- Spacer between the two walls of a camera cage on a racing quadcopter. It ties the walls together and sets the gap for the camera.
- The camera is 28 mm wide and needs 0.2 mm of play in all.
- Each wall is 3 mm thick and has a 3.2 mm hole on the spacer's axis, for an M3 screw 8 mm long, tightened to 0.4 N m.
- The edge of a roof plate runs 3.4 mm from the axis at the nearest spacer.
- One wall is taken off and refitted when the cage is repaired after a crash.
- Vibration and wet grass; 600 a year.

The gap for the camera fixes the length: 28 + 0.2 = 28.2 mm, with the end face held to 0.05 mm, since an error there goes straight into the camera's fit. The spacer is turned from aluminium, tapped at both ends and anodised.

At 5 mm across, its surface stays 0.9 mm clear of the roof's edge and still leaves 1 mm of metal round the M3 thread. The screw's pull, about 0.4 / (0.2 × 0.003) = 667 N, presses the wall onto the end face. Between the wall's 3.2 mm hole and the 0.3 mm chamfer they touch on 7.2 mm², which gives 93 MPa, well below yield.

Each thread is 7 mm deep. An 8 mm screw through a 3 mm wall uses 5 of them, so it tightens on the wall before it reaches the end of the thread. The 2.5 mm core hole runs right through.

The part in build123d (millimetres):

```python
"""Cage standoff."""

from build123d import *

CAMERA, CAMERA_PLAY = 28, 0.2  # the full-size FPV camera, clamped between the walls by its M2 side screws
CAGE_INSIDE = CAMERA + CAMERA_PLAY
M3 = 3
M3_CORE = 2.5
STANDOFF, STANDOFF_EDGE, STANDOFF_THREAD = 5, 0.3, 7  # outside diameter, chamfer, depth of each thread
UP = (Align.CENTER, Align.CENTER, Align.MIN)
length = CAGE_INSIDE

with BuildPart() as post:
    Cylinder(STANDOFF / 2, length, align=UP)
    chamfer(post.edges().filter_by(GeomType.CIRCLE), STANDOFF_EDGE)
    Hole(M3_CORE / 2)
    with Locations(Pos(0, 0, length), Rot(180, 0, 0)):
        Hole(M3 / 2, STANDOFF_THREAD)

result = post.part
```
